Please design the driven wheel for a robot's lifting axis. It sits on a rotary ball-screw nut and turns with it at up to 2,400 rpm; a 16 mm shaft passes through the middle.

Heights count from the nut's top face. The nut has a centring spigot, 18 mm across and 5 mm high, and four M3 threads on a 26 mm circle. A 1 mm sensor disc, 42 mm across, lies on the face first. A fixed plate hangs at 12 mm.

The drive is a 3GT toothed belt, 9 mm wide, from a 32-tooth motor wheel, which has a flange above the belt. The motor runs at 3,000 rpm and peaks at 0.96 N m. The belt is slid on from above. Dry, enclosed, warm. We build 200 a year.

3,000 rpm down to 2,400 fixes the ratio at 32:40, so the wheel has 40 teeth and a 38.2 mm pitch diameter. At 200 a year it isn't worth cutting teeth: I saw slices from 3GT pulley stock in 6061, then face, bore and drill them. The peak pull is only 0.96 / 0.0153 = 63 N.

The face is 9.5 mm, half a millimetre over the belt. On top of the disc the wheel ends at 10.5 mm, 1.5 mm under the fixed plate. It needs no flange of its own: the 42 mm disc guides the belt below and the motor wheel's flange above, and the open top lets the belt slide on.

An 18.05 mm bore centres it on the 4 mm of spigot that stand above the disc. The M3 heads sink into 3.5 mm counterbores, so nothing stands up towards the plate, and 6 mm of metal stays under them.

CAD program (FreeCAD, mm):

```python
"""Z nut pulley. z = 0 is its underside, which lies on the sensor disc, 1 mm above the nut's top face."""

import math
import FreeCAD as App
import Part
from FreeCAD import Vector

UP = Vector(0, 0, 1)
LEAD_IN = 0.5
CLEAR = 3.4  # M3
COUNTERBORE = 6
TOOTH = (0.38, 1.9, 1.14, 0.25)  # pitch line above the tips, groove's width and depth, radius at the tips
NUT_SPIGOT = 18
NUT_SCREWS = 26
NUT_GRIP = 6
HEAD_BELT = 9  # belt width; 3GT bears 20 N a mm of width
TEETH, PITCH = 40, 3
FACE = HEAD_BELT + 0.5


def lead_in(d):
    """Chamfers the mouth of a bore."""
    return Part.makeCone(d / 2 + LEAD_IN, d / 2 - LEAD_IN, 2 * LEAD_IN)


def circle_of(d, count=4, start=45):
    return [(d / 2 * math.cos(a), d / 2 * math.sin(a)) for a in (math.radians(start + k * 360 / count) for k in range(count))]


def toothed(teeth, pitch):
    """The section of a timing pulley."""
    line, wide, deep, tip = TOOTH
    radius = teeth * pitch / (2 * math.pi) - line
    groove = wide / 2
    centre = Vector(radius - deep + groove, 0, 0)

    # The tip's rounding touches the outer circle from inside and the groove from outside
    reach = radius - tip
    a = math.acos((reach**2 + centre.x**2 - (groove + tip)**2) / (2 * reach * centre.x))
    outward = Vector(math.cos(a), math.sin(a), 0)
    rounding = outward * reach
    inward = (centre - rounding).normalize()

    outer = outward * radius
    inner = rounding + inward * tip
    middle = rounding + (outward + inward).normalize() * tip

    def mirrored(v):
        return Vector(v.x, -v.y, 0)

    half = math.pi / teeth
    land_middle = Vector(radius * math.cos(half), radius * math.sin(half), 0)
    land_end = Vector(radius * math.cos(2 * half - a), radius * math.sin(2 * half - a), 0)
    tooth = [
        Part.Arc(mirrored(outer), mirrored(middle), mirrored(inner)).toShape(),
        Part.Arc(mirrored(inner), Vector(centre.x - groove, 0, 0), inner).toShape(),
        Part.Arc(inner, middle, outer).toShape(),
        Part.Arc(outer, land_middle, land_end).toShape(),
    ]
    edges = [e.rotated(Vector(0, 0, 0), UP, k * 360 / teeth) for k in range(teeth) for e in tooth]
    return Part.Face(Part.Wire(edges))


part = toothed(TEETH, PITCH).extrude(UP * FACE)
part = part.cut(Part.makeCylinder(NUT_SPIGOT / 2 + 0.025, FACE))
part = part.cut(lead_in(NUT_SPIGOT + 0.05))

# This wheel's screws lie in counterbores
for x, y in circle_of(NUT_SCREWS):
    part = part.cut(Part.makeCylinder(CLEAR / 2, FACE, Vector(x, y, 0)))
    part = part.cut(Part.makeCylinder(COUNTERBORE / 2, FACE - NUT_GRIP, Vector(x, y, NUT_GRIP)))

result = part
Part.show(result)
```
